A drone motor's shaft centres the rotor and propeller and passes the propeller's 216 N pull to the bearings; motor torque bypasses it, because the propeller's four M4 screws, on a 24 mm circle, go through its flange into the rotor's cap. Below the cap's 30 mm top face come the cap's 17 mm bore to 8.5 mm, a spring washer 0.6 mm high that must push up on the shaft from 10 mm, 15 mm bearing bores at 10 to 17 and 41 to 48 mm, then a shim of at least 0.3 mm, a 1.5 mm washer and a 1 mm circlip, with a fixed cover at 53.5 mm. Above, the propeller has an 11 mm spigot, and four low-head M3 screws on a 22 mm circle, 45 degrees from the M4, hold the shaft to the cap; spray reaches it, and 40,000 are needed a year.

The bearings must slide on without wear and the flange must run true, so the shaft is 420 stainless steel, turned, hardened and ground on its seats and both flange faces.

The flange is 30 mm across and 3 mm thick. The M3 heads sink 1.5 mm, which leaves 1.5 mm under them; 0.5 mm of each head stands proud, so the propeller needs pockets. A 16.97 mm pilot centres the cap and ends at 9.4 mm as the spring washer's shoulder.

Journals of 14.99 mm slide in the bearings. Between them a 14.6 mm waist needs no grinding.

The circlip groove is 14.3 mm across. The pull puts about 14 MPa on its flank. An 8 mm bore saves about 14 g below the 11 mm propeller bore, and stops well above the groove, where the shaft stays solid.

The model, in CadQuery:

```python
"""Shaft."""

from math import radians, tan
import cadquery as cq

EDGE = 0.3  # broken edges
LEAD_IN = 0.5  # mouths of seats
CLEAR = {2: 2.4, 2.5: 2.7, 3: 3.4, 4: 4.3}  # clearance holes, by thread
RING_H = 35
SKIRT_Z = 10
SEAM_Z = SKIRT_Z + RING_H
CAP_H = 7
BOSS_H = 4.5
FLANGE_Z = SEAM_Z + CAP_H + BOSS_H
FLANGE_D, FLANGE_T = 30, 3
PROP_PCD, PROP_THREAD, PROP_PILOT, PROP_PILOT_L = 24, 4, 11, 10  # propeller hub: 4 x M4 on 24, spigot 11
SCREW_PCD = 22
SCREW_THREAD = 3
SINK_D = 6
SINK_H = 1.5
HOLLOW_D, HOLLOW_L = 8, 46  # depth
PILOT_D, PILOT_PLAY, WAIST_D, SHAFT_END_Z = 17, 0.03, 14.6, 4
RELIEF_W = 1.5
JOURNAL_D = 15
BEARING_W = 7
LOWER_Z, UPPER_Z = 8.5, 39.5
TUBE_H = UPPER_Z + BEARING_W
JOURNAL_PLAY = 0.01  # g6 journals: the bell slides in and out, and no fitting force passes through the balls
WAVE_FITTED = 0.6
SHOULDER_Z = TUBE_H + WAVE_FITTED
SHIM_T = 0.3
WASHER_T = 1.5
CLIP_T, CLIP_GROOVE_D, CLIP_GROOVE_W = 1, 14.3, 1.1  # DIN 471 15 x 1
CLIP_Z = LOWER_Z - SHIM_T - WASHER_T - CLIP_T

shoulder, end = SHOULDER_Z - FLANGE_Z, SHAFT_END_Z - FLANGE_Z
upper, lower, groove = UPPER_Z - FLANGE_Z, LOWER_Z + BEARING_W - FLANGE_Z, CLIP_Z - FLANGE_Z

flange = cq.Workplane("XY").circle(FLANGE_D / 2).extrude(FLANGE_T).edges("%CIRCLE").chamfer(EDGE)
pilot = cq.Workplane("XY").circle((PILOT_D - PILOT_PLAY) / 2).extrude(shoulder)
journal = cq.Workplane("XY").circle((JOURNAL_D - JOURNAL_PLAY) / 2).extrude(end).faces("<Z").edges().chamfer(LEAD_IN)
shaft = flange.union(pilot).union(journal)

# waist between the journals, relief at the shoulder, circlip groove
for d, z, width in (
    (WAIST_D, lower + 1, upper - lower - 2),
    (WAIST_D, shoulder - RELIEF_W, RELIEF_W),
    (CLIP_GROOVE_D, groove, CLIP_GROOVE_W),
):
    shaft = shaft.cut(
        cq.Workplane("XZ")
        .moveTo(d / 2, z)
        .rect(1, width, centered=False)
        .revolve(360, (0, 0), (0, 1))
    )

# propeller spigot's seat with its broken edge, hollow, the drill's point
hollow = (
    cq.Workplane("XZ")
    .polyline([
        (0, FLANGE_T),
        (PROP_PILOT / 2 + EDGE, FLANGE_T),
        (PROP_PILOT / 2, FLANGE_T - EDGE),
        (PROP_PILOT / 2, FLANGE_T - PROP_PILOT_L),
        (HOLLOW_D / 2, FLANGE_T - PROP_PILOT_L),
        (HOLLOW_D / 2, FLANGE_T - HOLLOW_L),
        (0, FLANGE_T - HOLLOW_L - HOLLOW_D / 2 * tan(radians(20))),
    ])
    .close()
    .revolve(360, (0, 0), (0, 1))
)

result = (
    shaft.cut(hollow)
    .faces(">Z")
    .workplane(origin=(0, 0, FLANGE_T))
    .polarArray(PROP_PCD / 2, 0, 360, 4)
    .cskHole(CLEAR[PROP_THREAD], CLEAR[PROP_THREAD] + EDGE, 90, FLANGE_T)
    .faces(">Z")
    .workplane(origin=(0, 0, FLANGE_T))
    .polarArray(SCREW_PCD / 2, 45, 360, 4)
    .cboreHole(CLEAR[SCREW_THREAD], SINK_D, SINK_H, FLANGE_T)
)
```
